At the elbow of a small robot arm, a rocker passes the gripper's levelling motion from one link to another. It must keep its own angle to the ground while the arm moves.

With the elbow pivot as datum, rearward and up:
- (0, 0): an M3 screw fixed in the upper arm; the rocker turns on it.
- (35.5, 19.5): the rear link's M3 pin, link on the outer side.
- (-14.4, 20.5): the front link's M3 pin, link on the inner side.

Both links turn on their pins, so the pins have to be fast in the rocker. The gripper's moment of 0.035 N m gives up to 4 N at the front pin and about 3 N at the rear one.

Any play here tilts the gripper. Dry rooms; 500 a year; the maker is a laser-cutting shop that can't tap.

Play at the pins shows up directly as a tilted gripper, so the two link pins get 2.6 mm holes. M3 screws form their threads there and have no play. Only the elbow hole, on which the piece itself turns, is free at 3.2 mm.

One flat plate carries all three points, so their angles can't shift. It is laser-cut from 3 mm acrylic. Round bosses of 11 mm at the elbow, 8 mm at the rear pin and 9 mm at the front pin leave at least 2.7 mm of sheet round every hole.

Hollow arcs join the bosses and touch each of them smoothly. They take off sheet that carries little and leave no inside corner where acrylic could crack. The middle stays solid, since the forces are only a few newtons and a window would save little.

The model, in CadQuery:

```python
"""Triangle. Three bosses, anticlockwise, each joined to the next by a hollow arc that touches both."""

from math import sqrt
import cadquery as cq

STOCK = 3  # cast acrylic sheet, bought 2.8 to 3.2 thick
T = STOCK  # the plate's thickness, set to the batch's measured thickness before cutting
FREE = 3.2  # hole in which an M3 screw turns
PILOT = 2.6  # hole in which an M3 screw forms its thread, which has no play and grips the screw
REAR_PIN, FRONT_PIN = (35.5, 19.5), (-14.4, 20.5)  # the triangle's pins from the elbow
BAR_W = 11
LINK_W = 8
LUG_BOSS = 4.5

bosses = [
    (cq.Vector(0, 0), BAR_W / 2, 75),
    (cq.Vector(*REAR_PIN), LINK_W / 2, 70),
    (cq.Vector(*FRONT_PIN), LUG_BOSS, 25),
]  # centre, radius, the arc's radius
ends = []
for (a, ra, arc), (b, rb, _) in zip(bosses, bosses[1:] + bosses[:1]):
    way, apart = (b - a).normalized(), (b - a).Length
    along = (apart**2 + (arc + ra) ** 2 - (arc + rb) ** 2) / (2 * apart)
    centre = a + way * along + cq.Vector(way.y, -way.x) * sqrt((arc + ra) ** 2 - along**2)
    ends.append((a + (centre - a).normalized() * ra, b + (centre - b).normalized() * rb, arc))

outline = cq.Workplane("XY").moveTo(ends[0][0].x, ends[0][0].y)
for (_, end, arc), (after, _, _) in zip(ends, ends[1:] + ends[:1]):
    outline = outline.radiusArc(end, arc).tangentArcPoint(after, relative=False)

result = (
    outline.close()
    .extrude(T)
    .faces(">Z")
    .workplane(origin=(0, 0, 0))
    .hole(FREE)
    .pushPoints([REAR_PIN, FRONT_PIN])
    .hole(PILOT)
)
```
